- Job: stiffen the flat bottom of a small floating robot's plastic hull and carry what stands inside.
- Datum: x from the hull's centreline, y aft from the middle wheels' axle line, in mm.
- The hull's bottom is 4 mm ABS, level from y -225 to 303, between walls at x ±110.
- M4 screws and studs from above hold:
  - a battery cradle, base 97 x 202 (137 wide over the middle 166), centred at y 55: x ±33.5, y -41 and 151
  - an electronics tray's standoffs: x ±66, y -169 and -55
  - a pump: x -10, y -140 and -100
- Bilge water must run to the stern. A 6 mm suction hose drops to the bottom at y -54, x 8, and runs aft under the cradle to a strainer at y 290.
- Load: two battery packs of 1.6 kg each, 31 N, plus jolts.
- Damp, sometimes wet. Five a year.

The board has to spread screw loads over a thin bottom and still let water and a hose pass. I cut it from 6 mm ABS, which bonds to the ABS hull with the same adhesive. Six millimetres is the length of an M4 insert and also the hose's diameter, so the hose lies under the cradle without lifting it.

The outline is 156 x 350 mm. A slot 40 mm wide runs from y -80 out through the aft edge: it is the sump, and it drains to the stern.

Under the packs a 112 x 140 mm window crosses the slot and saves about 60 g. The cradle is longer than the window, so it rests on 31 mm of board at each end, where its screws are.

Ten 5 mm holes take the inserts. A router cuts the outline, whose inside corners have a radius of 10 mm, and drills the holes in the same setting. A laser is ruled out: it melts and chars ABS this thick, and the fumes contain hydrogen cyanide.

The model, in FreeCAD:

```python
"""Floor board. Stiffens the bottom; its long cut-out is the sump, which drains to the stern and takes the suction hose."""

import FreeCAD as App
import Part
from FreeCAD import Vector

FLOOR_T, FLOOR_X, FLOOR_Y, SUMP_W, SUMP_Y, FLOOR_WINDOW = 6, 78, (-185, 165), 40, -80, (112, 140)
PACK = (67, 166, 62)
PACK_Y = 55
PACK_X = PACK[0] / 2
STRAP_SCREW_Y = 96
STRAP_SCREWS = [(way * PACK_X, PACK_Y + end * STRAP_SCREW_Y) for way in (1, -1) for end in (-1, 1)]
TRAY = (144, 126)
TRAY_Y = -112
TRAY_SCREWS = [(way * (TRAY[0] / 2 - 6), TRAY_Y + end * (TRAY[1] / 2 - 6)) for way in (1, -1) for end in (-1, 1)]
PUMP_AT = (-10, TRAY_Y - 8)
PUMP_FEET = 40
PUMP_SCREWS = [(PUMP_AT[0], PUMP_AT[1] + way * PUMP_FEET / 2) for way in (-1, 1)]
INSERT_D = {3: 4, 4: 5}
FLOOR_INSERTS = STRAP_SCREWS + TRAY_SCREWS + PUMP_SCREWS


def rounded_plate(width, length, radius, y):
    """Plate of the floor's thickness, centred on (0, y), with rounded corners."""
    plate = Part.makeBox(width, length, FLOOR_T, Vector(-width / 2, y - length / 2, 0))
    corners = [e for e in plate.Edges if e.BoundBox.ZLength > FLOOR_T / 2]
    return plate.makeFillet(radius, corners)


board = rounded_plate(2 * FLOOR_X, FLOOR_Y[1] - FLOOR_Y[0], 10, sum(FLOOR_Y) / 2)
board = board.cut(rounded_plate(SUMP_W, 2 * (FLOOR_Y[1] - SUMP_Y), 10, FLOOR_Y[1]))
board = board.cut(rounded_plate(*FLOOR_WINDOW, 10, PACK_Y))
for x, y in FLOOR_INSERTS:
    board = board.cut(Part.makeCylinder(INSERT_D[4] / 2, FLOOR_T + 2, Vector(x, y, -1)))

result = board.removeSplitter()
Part.show(result)
```
